A breaker's short-circuit solenoid needs its winding. It lies in series with the load and pulls a plunger that knocks the main contact open.

- Magnetising: at least 1,300 ampere-turns at 190 A.
- Current: 35 A continuously, at a loss of at most 1.5 W with the copper at 20 °C. The air reaches 55 °C.
- Inside it is an insulating tube of 9.5 mm diameter.
- Heights count from the lower yoke plate; the upper plate is at 21.5 mm. The yoke's web, in front, and the housing wall, on one side, are each 7.7 mm from the axis.
- Two flat conductors stand behind it, their front faces 7.35 mm from the axis. The lower one ends at height 2.8 mm and reaches 7.6 mm towards the housing wall. The upper one starts at height 18.7 mm and reaches 6.2 mm away from that wall. The winding connects them.
- Turns must not short to each other or to the yoke.
- Quantity: 180,000 a year.

The ampere-turns fix the number of turns: 7 x 190 = 1,330, while six would give only 1,140.

The wire is then made nearly as thick as the yoke allows. Seven turns of 2.5 mm copper at 2.6 mm pitch are 7 x 2.6 + 2.5 = 20.7 mm high in the 21.5 mm space. An eighth turn of this wire at this pitch would need 23.3 mm. The wire is about 280 mm long with a section of 4.9 mm², so at 20 °C it has 0.0175 x 0.28 / 4.9 = 1.0 milliohm and loses 1.2 W at 35 A.

The inside diameter is 9.7 mm, 0.1 mm clear of the tube all round. The outside is 14.7 mm, which leaves 0.35 mm to wall and web and just touches the conductors behind.

A whole number of turns brings both ends to that rear side. There they run straight along the conductors, 7 mm below and 6 mm above, for brazing. Enamel insulates the turns and is stripped only from these leads.

The part in build123d (millimetres):

```python
"""Coil. Z = 0 is the wire's centre at the lower end, 1.65 mm above the lower yoke plate; +X points to the rear, +Y to the housing wall."""

from build123d import *

COIL_WIRE = 2.5
COIL_R = 6.1
COIL_PITCH = 2.6
COIL_TURNS = 7
COIL_LEADS = (7, 6)


def disc(at, radius, mode=Mode.ADD):
    with Locations(at):
        Circle(radius, mode=mode)


wire = COIL_WIRE
radius = COIL_R
pitch = COIL_PITCH
turns = COIL_TURNS
leads = COIL_LEADS

with BuildPart() as coil:
    with BuildLine():
        Helix(pitch, pitch * turns, radius, lefthand=True)
    with BuildSketch(Plane.XZ):
        disc((radius, 0), wire / 2)
    sweep(is_frenet=True)
    for end, lead in zip(coil.faces().filter_by(GeomType.PLANE).sort_by(Axis.Z), leads):
        extrude(end, lead)

result = coil.part
```
